When the handle of a cabinet door turns through 90°, this part swings from hanging down to level, catches behind a striker on the post and drives two lock rods. Counted from the handle's axis, the striker's edge is 27 mm to the side and free room ends at 43 mm; the rods' eyes, on M5 shoulder screws, must lie on upright lines 14 mm to either side both when locked and when open, and move 28 mm up and down in opposite directions. The handle ends in an 8 mm square with an M5 screw and a 15 mm washer, the door may stand 2 mm short of shut against its seal, which can pull on the catch with 250 N, and 300 locks are built a year.

The catch is a flat cantilever, so bending sets the material. With 250 N at the tip, 38 mm out, the lever to the washer's edge is 30.5 mm. Counting only the tongue's own 20 mm of width, at 3 mm thickness, gives 250 x 30.5 / 30 = 254 MPa. S355 carries that; soft deep-drawing sheet could bend. The blank is laser cut and zinc plated.

The tongue overlaps the striker by 11 mm and stays clear of the post. Its leading edge is ground to a 15° ramp, 2 mm deep, which draws the door in as the handle turns.

The two rod pivots lie at 14 mm across and 14 mm up, and opposite. A quarter turn takes each from 14 mm above the axis to 14 mm below it, or the reverse, on the same upright line. Their holes are tapped M5. The centre hole is 8.1 mm square.

The striker sets the width of the arms to the pivots. Halfway through the turn one arm points level at the striker, and it has no ramp. At 16 mm wide it would reach 14 x 1.414 + 8 = 27.8 mm, 0.8 mm past the striker's edge, and with the door 2 mm short of shut it would butt against that edge before the tongue could catch. So the arms with their round ends are 12 mm wide: they reach 25.8 mm and pass the striker with 1.2 mm to spare, and 3.5 mm of steel is left round each M5 hole.

The model, in build123d:

```python
"""Lock cam."""

from math import radians, tan
from build123d import *

BOTH = (1, -1)
LOCK_T = 3
LOCK_CRANK = 14
TONGUE_REACH = 38
TONGUE_EDGE = 10
TONGUE_RAMP = 23
LOCK_RAMP = 2
LOCK_RAMP_ANGLE = 15


def oblong(x0, x1, y0, y1, radius=0):
    with BuildSketch() as shape:
        with Locations(((x0 + x1) / 2, (y0 + y1) / 2)):
            Rectangle(abs(x1 - x0), abs(y1 - y0))
        if radius:
            fillet(shape.vertices(), radius)
    return shape.sketch


LOCK_PINS = [(s * LOCK_CRANK, s * LOCK_CRANK) for s in BOTH]

with BuildPart() as cam:
    with BuildSketch():
        SlotCenterPoint((0, 0), (LOCK_CRANK, LOCK_CRANK), 12)  # wider arms would butt against the striker's edge
        add(oblong(-TONGUE_EDGE, TONGUE_REACH, -TONGUE_EDGE, TONGUE_EDGE, 6))
        Rectangle(8.1, 8.1, mode=Mode.SUBTRACT)
        with Locations(*LOCK_PINS):
            Circle(2.5, mode=Mode.SUBTRACT)
    extrude(amount=LOCK_T)
    with BuildSketch(Plane.YZ.offset(TONGUE_RAMP)):  # the tongue's leading edge rides up behind the striker
        Polygon((TONGUE_EDGE - LOCK_RAMP / tan(radians(LOCK_RAMP_ANGLE)), 0), (TONGUE_EDGE, 0), (TONGUE_EDGE, LOCK_RAMP), align=None)
    extrude(amount=TONGUE_REACH, mode=Mode.SUBTRACT)

result = cam.part
```
